- Opens the first hinge of a finger when its tendon goes slack.
- Torque: at least 25 N mm with the finger straight, since the level finger weighs 15 N mm at this hinge; at most 65 N mm at 90 degrees, which the motor must overcome.
- Datum: the hinge pin's axis and the finger's middle plane, x along the pin.
- Room: round a fixed 10.4 mm boss, from x = 1.6 to the moving link's cheek at x = 6.6. A 14.35 mm recess surrounds it as far as x = 2.7; from x = 3 outward the moving link's floor lies 6.8 mm from the pin's axis.
- Anchors: in the fixed link a 1.3 mm hole, parallel to the pin, 5.8 mm below it and 6.2 mm behind, 3.3 mm deep from x = 1.6. In the moving link a 1.6 mm hole centred at x = 5.75 and 0.2 mm to the palm side of the pin's axis, pointing away from the pin, from 6.8 to 10.1 mm above it.
- Indoor use, many thousand bends. 25 a year.

A torsion spring fits, because the room is a short ring round the pin. Five coils of 0.75 mm music wire, plus the part turn to the upper leg, fill x = 1.6 to 6.4 and stand 0.2 mm off the cheek when the finger is straight.

With a mean coil of 12.4 mm the rate is about 15.7 N mm per radian. Fitted with 115 degrees of wind-up, it holds 31 N mm at straight and 56 N mm at 90 degrees. The wire then sees about 1,350 MPa, some 60 % of its strength.

The program draws the spring in its free shape: 4.9 turns with a mean diameter of 13.2 mm, and the upper leg 115 degrees further toward the back of the finger than its hole in the straight finger. Coiled to the shape that it has in the straight finger, it would hold nothing there and miss the 25 N mm. Fitting winds it up to 5.2 turns of 12.4 mm.

Bending the finger winds the coil tighter. Its inside shrinks from 11.65 to about 11.1 mm and still clears the boss.

The lower leg bends over into a 3 mm hook along the pin. The upper leg bends outward and stands 3 mm deep in the moving link. Both are plain wire ends in holes, so no clamp is needed. The spring is coiled and its legs are bent from one length.

The part in CadQuery (millimetres):

```python
"""Base spring, drawn in its free shape; the straight finger holds it wound up by 115 degrees. Here z runs along the pin (the brief's x), x toward the back of the finger and y toward its tip."""

import math
import cadquery as cq

PLUS_Z = cq.Vector(0, 0, 1)
BASE_HINGE = {"floor": 6.8, "wire": 0.75, "coil_d": 12.4, "preload": 115}
STOP_GAP = 0.02
COILS = 5
COIL_GAP = 0.02
SPRING_BED = 1.6
SPRING_BEND = 1.5
HOOK_DROP = 5.9
HOOK_L = 3
LEG_L = 3


def spring_path(floor, wire, coil_d, preload):
    """A return spring in its free shape about z, edge by edge: the hook in the fixed link, its bend, the lower leg, the coil, a bend outward, and the leg in the moving link."""
    r, bend, pitch = coil_d / 2, SPRING_BEND * wire, wire + COIL_GAP
    first, foot, rise = SPRING_BED + wire / 2 + STOP_GAP, -HOOK_DROP, math.sqrt(r * (r + 2 * bend))
    fitted = COILS + math.atan2(rise, bend) / math.tau  # turns in the straight finger, where the coil has its diameter coil_d
    turns, length, out = fitted - preload / 360, pitch * fitted, math.radians(90 - preload)
    r *= fitted / turns  # the same wire in fewer turns
    coil = cq.Wire.makeHelix(length / turns, length, r, center=cq.Vector(0, 0, first)).Edges()[0]
    start, end, along = coil.positionAt(0), coil.positionAt(1), coil.tangentAt(1)
    leg = cq.Vector(math.cos(out), math.sin(out), 0)
    hook, heel = cq.Vector(r, foot, first - bend), cq.Vector(r, foot + bend, first)
    knee = cq.Vector(end.x * (1 + bend / r) - bend * leg.y, end.y * (1 + bend / r) + bend * leg.x, end.z)
    return [
        cq.Edge.makeLine(cq.Vector(r, foot, SPRING_BED - HOOK_L), hook),
        cq.Edge.makeTangentArc(hook, PLUS_Z, heel),
        cq.Edge.makeLine(heel, start),
        coil,
        cq.Edge.makeTangentArc(end, cq.Vector(along.x, along.y, 0), knee),
        cq.Edge.makeLine(knee, knee + leg * (floor + LEG_L - rise)),
    ]


hinge = BASE_HINGE

path = spring_path(**hinge)
spring = (
    cq.Workplane("XY", origin=path[0].positionAt(0).toTuple())
    .circle(hinge["wire"] / 2)
    .sweep(cq.Wire.assembleEdges(path), transition="transformed")
)

result = spring
```
